This cover closes the oil case at the motor end of a Roots vacuum booster and carries the motor's bracket. Datum: joint face, midway between shafts 116 mm apart; u toward the driven shaft, v up, z outward.

- Bearing plate at z 0: oval of radius 124 round the shafts; ten M10 screws evenly spaced at 109; 10 mm dowels at u ±167; an O-ring groove in its face, 4.8 wide at radius 96.
- Inside, a 140 mm slinger turns about u 58, up to z 22; its shaft ends at z 32. Oil stands at v −56.
- The drive shaft leaves at u −58 through a seal housing: 58 spigot, seat at z 77, four M8 on 126, an O-ring groove in its face from 63 to 70.
- Bracket round the same axis: 146 bore, seat at z 73, four M12 on 176, in line with the M8. The 45 kg motor's centre lies about 340 beyond.
- M20 × 1.5 filler and drain; M27 × 1.5 sight glass.
- 1 bar outside; 5 to 100 °C; 300 a year.

Two shapes meet here: an oval that closes the case and a round seat for the motor bracket. I cast them as one piece in iron, an oval cap 48 mm deep with a drum 73 mm deep round the drive shaft. Sand casting suits the hollow inside and the volume.

The oval room is 38 mm deep, which leaves 6 mm beyond the driven shaft's end.

The motor's weight gives 45 × 9.81 × 0.34 = 150 N m at the bracket joint, or 150 / (4 × 0.062) = 0.6 kN on each M12. The 10 mm end wall is too thin for threads 23 and 17 mm deep. Four ribs, 28 mm wide, stand behind it, and each takes one M12 and one M8.

The joint screws lie inside the oval's outline, so flutes make room for their heads. The sight glass is centred at the oil level.

Pilot, seal housing bore and dowel holes are cut in one clamping on a rotary table, to keep motor, seals and shaft in line.

The part in FreeCAD (millimetres):

```python
"""Drive cover."""

import FreeCAD as App
import Part
from FreeCAD import Vector
from math import cos, degrees, hypot, pi, radians, sin, sqrt, tan

X, Y, Z = Vector(1, 0, 0), Vector(0, 1, 0), Vector(0, 0, 1)

CENTRES = 116
HALF = CENTRES / 2
NEAR, FAR = -HALF, HALF  # x of the drive shaft and of the driven shaft
BODY_R, DRUM_R = 124, 124.5
PLATE_T = 60
COVER_FLANGE, COVER_SINK = 22, 9
GEAR_COVER_L = 112
DRIVE_OVAL_L, DRIVE_COVER_L, DRIVE_WALL = 48, 73, 10
DRAFT, BOSS_BLEND = tan(radians(1)), 3
BREAK = 0.5
BLEND = 4
SCREW_R = 109
SCREW_PITCH = (2 * pi * SCREW_R + 2 * CENTRES) / 10
SCREW_STEP = degrees(SCREW_PITCH / SCREW_R)
SUMP_R = 89
SUMP_CORNER = 6
DOWELS = [(-HALF - SCREW_R, 0), (HALF + SCREW_R, 0)]
DOWEL_D, DOWEL_L = 10, 90  # through a plate, into casing and cover
DOWEL_OUT = (DOWEL_L - PLATE_T) / 2
PITCH = {4: 0.7, 5: 0.8, 6: 1, 8: 1.25, 10: 1.5, 12: 1.75}
FINE = 1.5
CLEAR = {4: 4.5, 5: 5.5, 6: 6.6, 8: 9, 10: 11, 12: 13.5}
DRILL_POINT, TAP_RUN_OUT = 0.3, 2.5  # in diameters, and in pitches
SPOT, SPOT_D = 2, {10: 18, 12: 22, 20: 28, 27: 40}  # spot faces on castings
FLUTE_R, FLUTE_CORNER, FLUTE_ROOT = 98, 11, 1.5  # the recesses for the screws
FLUTE_FLOOR, FLUTE_MOUTH, FLUTE_EDGE = 27, 42, 4
DRIVE_EDGE = 12
DRUM_ROOM_R, DRUM_HUB_R, DRUM_RIB = 87, 50, 28
OIL_H = -56
PLUG_D = 20
PLUG_Y = 46
PLUG_TAP = 16
PLUG_WALL = BODY_R - SUMP_R + 2
PLUG_Z = 19
FILLER_ANGLE = 48  # the drive cover's filler, on the far shoulder
SMALL_SIGHT_Y = 82
SMALL_SIGHT_D = 27
SMALL_SIGHT_BOSS = 40
SMALL_SIGHT_WALL = 12
PILOT_D, PILOT_H, PILOT_PLAY = 146, 4, 0.06
HOUSING_SPIGOT = 58
HOUSING_CIRCLE = 126
HOUSING_TAP = 17
BRACKET_CIRCLE = 176
BRACKET_TAP = 23


def polar(r, angle, about=(0, 0)):
    return (about[0] + r * cos(radians(angle)), about[1] + r * sin(radians(angle)))


def circle_of(d, n):
    """Places on a bolt circle; they straddle the centre lines."""
    return [polar(d / 2, 180 / n + 360 * k / n) for k in range(n)]


def cover_screws():
    """Ten places at even steps round the oval, each with its outward angle."""
    arcs = [(side + k * SCREW_STEP, u) for side, u in ((0, HALF), (180, -HALF)) for k in (-1.5, -0.5, 0.5, 1.5)]
    return [(polar(SCREW_R, a, (u, 0)), a) for a, u in arcs + [(90, 0), (270, 0)]]


def outline(points, origin, u, v):
    """A closed outline on the plane of u and v; a third number rounds that corner."""
    corners = [origin + u * p[0] + v * p[1] for p in points]
    count = len(points)
    starts, ends, arcs = [], [], []
    for i, p in enumerate(points):
        corner = corners[i]
        if len(p) < 3:
            starts.append(corner)
            ends.append(corner)
            arcs.append(None)
            continue
        size = p[2]
        back = (corners[i - 1] - corner).normalize()
        ahead = (corners[(i + 1) % count] - corner).normalize()
        half = back.getAngle(ahead) / 2
        start = corner + back * (size / tan(half))
        end = corner + ahead * (size / tan(half))
        middle = corner + (back + ahead).normalize() * (size / sin(half) - size)
        starts.append(start)
        ends.append(end)
        arcs.append(Part.Arc(start, middle, end).toShape())
    edges = []
    for i in range(count):
        if arcs[i]:
            edges.append(arcs[i])
        edges.append(Part.LineSegment(ends[i], starts[(i + 1) % count]).toShape())
    return Part.Face(Part.Wire(edges))


def both_sides(half):
    """An outline from its half at positive u."""
    return half + [(-p[0], *p[1:]) for p in reversed(half)]


def turned(points):
    """A round boss or cutter from (radius, z), to be placed on a piece."""
    return outline(points, Vector(0, 0, 0), X, Z).revolve(Vector(0, 0, 0), Z, 360)


def oval_body(points):
    """A profile of (radius, z) carried round both shafts."""
    middle = outline(both_sides(points), Vector(-HALF, 0, 0), Y, Z).extrude(Vector(CENTRES, 0, 0))
    ends = []
    for side in (-1, 1):
        shaft = Vector(side * HALF, 0, 0)
        section = outline([(0, points[0][1]), *points, (0, points[-1][1])], shaft, Vector(0, -side, 0), Z)
        ends.append(section.revolve(shaft, Z, 180))
    return middle.multiFuse(ends).removeSplitter()


def sharp_edges(shape, low, high):
    """The edges that are not yet rounded and whose middle lies between two heights."""
    found = []
    for edge in shape.Edges:
        faces = shape.ancestorsOfType(edge, Part.Face)
        if len(faces) != 2:
            continue
        middle = edge.valueAt(edge.getParameterByLength(edge.Length / 2))
        if not low < middle.z < high:
            continue
        a, b = [face.normalAt(*face.Surface.parameter(middle)) for face in faces]
        if a.cross(b).Length > 0.1:
            found.append(edge)
    return found


def at(x, y, z):
    return App.Placement(Vector(x, y, z), App.Rotation())


def placed(tool, faces, places):
    """Copies at places on each of several faces."""
    return [tool.transformed((face * at(p[0], p[1], 0)).toMatrix()) for face in faces for p in places]


def drill(part, faces, places, d, depth, point=False, counterbore=None):
    """Holes from a face into the piece behind it; a blind one ends flat, or in the drill's point if point is set. counterbore: (diameter, depth)."""
    mouth = [(counterbore[0] / 2, 0), (counterbore[0] / 2, -counterbore[1]), (d / 2, -counterbore[1])] if counterbore else [(d / 2, 0)]
    tool = turned([(0, 0), *mouth, (d / 2, -depth), (0, -depth - DRILL_POINT * d * point)])
    return part.cut(placed(tool, faces, places))


def tap(part, faces, places, d, depth, pitch=None, through=None):
    """Tapped holes: the core hole goes 2.5 pitches deeper, or right through a wall."""
    pitch = pitch or PITCH[d]
    core, deep = d - pitch, through or depth + TAP_RUN_OUT * pitch
    tip = deep if through else deep + DRILL_POINT * core
    tool = turned([(0, 0), (d / 2, 0), (d / 2, -depth), (core / 2, -depth), (core / 2, -deep), (0, -tip)])
    return part.cut(placed(tool, faces, places))


def spot_face(part, faces, d, height=SPOT + 1):
    return drill(part, [face * at(0, 0, height) for face in faces], MIDDLE, d, height)


def radial(r, angle, z, about=(0, 0)):
    """A face that looks outward from an axis along Z."""
    return App.Placement(Vector(*polar(r, angle, about), z), App.Rotation(Z, angle) * App.Rotation(Y, 90))


UNDERSIDE = App.Placement(Vector(0, 0, 0), App.Rotation(X, 180))
MIDDLE = [(0, 0)]
COVER_SCREWS = [place for place, _ in cover_screws()]


def flute_section(z, grow):
    """The outline of a recess, grown by its draft."""
    floor, mouth = FLUTE_FLOOR / 2, FLUTE_MOUTH / 2
    slope = (mouth - floor) / (BODY_R + BLEND - FLUTE_R)
    inner, outer = FLUTE_R - grow, BODY_R + BLEND + grow
    side = grow * hypot(1, slope)
    floor, mouth = floor - slope * grow + side, mouth + slope * grow + side
    corner = FLUTE_CORNER + grow
    points = [(outer, mouth), (inner, floor, corner), (inner, -floor, corner), (outer, -mouth)]
    return outline(points, Vector(0, 0, z), X, Y).OuterWire


def flutes():
    """The recesses in which a cover's screws lie."""
    flute = Part.makeLoft([flute_section(COVER_FLANGE, 0), flute_section(COVER_FLANGE + GEAR_COVER_L, GEAR_COVER_L * DRAFT)], True, True)
    flute = flute.makeFillet(FLUTE_ROOT, [e for e in flute.Edges if e.CenterOfMass.z < COVER_FLANGE + 0.1])
    return [
        flute.transformed((App.Placement(Vector(*place, 0), App.Rotation(Z, angle)) * at(-SCREW_R, 0, 0)).toMatrix())
        for place, angle in cover_screws()
    ]


def plug_faces():
    """The spot faces of a cover's filler and drain."""
    r = BODY_R - SPOT
    return [radial(r, FILLER_ANGLE, PLUG_Z, (FAR, 0)), radial(r, 270, PLUG_Z, (PLUG_Y, 0))]


def cover_holes(part):
    """Screw and dowel holes, filler and drain."""
    part = drill(part, [at(0, 0, COVER_FLANGE)], COVER_SCREWS, CLEAR[10], COVER_FLANGE, counterbore=(SPOT_D[10], COVER_SINK))
    part = drill(part, [UNDERSIDE], DOWELS, DOWEL_D, DOWEL_OUT + 1, point=True)
    part = spot_face(part, plug_faces(), SPOT_D[PLUG_D])
    return tap(part, plug_faces(), MIDDLE, PLUG_D, PLUG_TAP, FINE, through=PLUG_WALL)  # DIN 908, M20 x 1.5


SMALL_SIGHT_FACE = at(SMALL_SIGHT_Y, OIL_H, DRIVE_OVAL_L - SPOT)


def drive_cover_outside():
    """An oval cap, and on it the drum that takes the bracket."""
    top, pilot = DRIVE_COVER_L, (PILOT_D - PILOT_PLAY) / 2
    part = oval_body([(BODY_R, 0), (BODY_R - DRIVE_OVAL_L * DRAFT, DRIVE_OVAL_L, DRIVE_EDGE)])
    part = part.fuse(Part.makeCone(DRUM_R, DRUM_R - top * DRAFT, top, Vector(NEAR, 0, 0))).removeSplitter()
    part = part.makeFillet(BLEND, sharp_edges(part, 1, top - 0.1))
    part = part.cut(flutes())
    part = part.makeFillet(FLUTE_EDGE, sharp_edges(part, 1, top - 0.1))
    return part.fuse(Part.makeCylinder(pilot, PILOT_H, Vector(NEAR, 0, top)))


def drum_plan():
    """The room in the drum, seen along the shaft, with its four ribs."""
    side, corner = DRUM_RIB / 2, SUMP_CORNER + 2
    r = DRUM_ROOM_R - corner
    along = sqrt(r ** 2 - (side + corner) ** 2)
    centre = Vector(along, side + corner, 0)
    middle = centre + (centre * (1 / r) - Y).normalize() * corner
    half = [Vector(DRUM_HUB_R + side, side, 0), Vector(along, side, 0), middle, centre * (DRUM_ROOM_R / r)]
    other = [Vector(p.x, -p.y, 0) for p in half]
    edges = []
    for angle in (45, 135, 225, 315):
        turn = App.Rotation(Z, angle)
        a = [turn.multVec(p) for p in other]
        b = [turn.multVec(p) for p in half]
        edges += [
            Part.Arc(a[3], a[2], a[1]).toShape(),
            Part.LineSegment(a[1], a[0]).toShape(),
            Part.Arc(a[0], turn.multVec(Vector(DRUM_HUB_R, 0, 0)), b[0]).toShape(),
            Part.LineSegment(b[0], b[1]).toShape(),
            Part.Arc(b[1], b[2], b[3]).toShape(),
            Part.Arc(b[3], Vector(*polar(DRUM_ROOM_R, angle + 45), 0), App.Rotation(Z, angle + 90).multVec(other[3])).toShape(),
        ]
    return Part.Face(Part.Wire(edges))


def drive_sump():
    """The room for the slinger and the lock nuts; four ribs in the drum take the screws of bracket and seal housing."""
    roof, top, sight = DRIVE_OVAL_L - DRIVE_WALL, DRIVE_COVER_L - DRIVE_WALL, SMALL_SIGHT_BOSS / 2
    drum = drum_plan().extrude(Vector(0, 0, top))
    drum = drum.makeFillet(SUMP_CORNER, [e for e in drum.Edges if e.CenterOfMass.z > top - 0.1])
    part = oval_body([(SUMP_R, 0), (SUMP_R - roof * DRAFT, roof, SUMP_CORNER)])
    boss = turned([(0, -SPOT), (sight + BOSS_BLEND, -SPOT), (sight, -SMALL_SIGHT_WALL, SPOT), (0, -SMALL_SIGHT_WALL)])
    part = part.cut(placed(boss, [SMALL_SIGHT_FACE], MIDDLE))
    part = part.makeFillet(SPOT, sharp_edges(part, 1, roof + 1))
    return part.fuse(drum.translated(Vector(NEAR, 0, 0))).removeSplitter()


PILOT_FACE = at(NEAR, 0, DRIVE_COVER_L + PILOT_H)
HOUSING_SCREWS, BRACKET_SCREWS = circle_of(HOUSING_CIRCLE, 4), circle_of(BRACKET_CIRCLE, 4)

part = drive_cover_outside()
part = part.cut(drive_sump())
part = drill(part, [PILOT_FACE], MIDDLE, HOUSING_SPIGOT, PILOT_H + DRIVE_WALL)
part = part.makeChamfer(BREAK, [e for e in part.Edges if e.CenterOfMass.z > DRIVE_COVER_L + PILOT_H - 0.01])
part = cover_holes(part)
part = tap(part, [PILOT_FACE], HOUSING_SCREWS, 8, HOUSING_TAP)
part = tap(part, [PILOT_FACE * at(0, 0, -PILOT_H)], BRACKET_SCREWS, 12, BRACKET_TAP)
part = spot_face(part, [SMALL_SIGHT_FACE], SPOT_D[SMALL_SIGHT_D])
part = drill(part, [SMALL_SIGHT_FACE], MIDDLE, SMALL_SIGHT_D, SMALL_SIGHT_WALL)  # M27 x 1.5

result = part
Part.show(result)
```
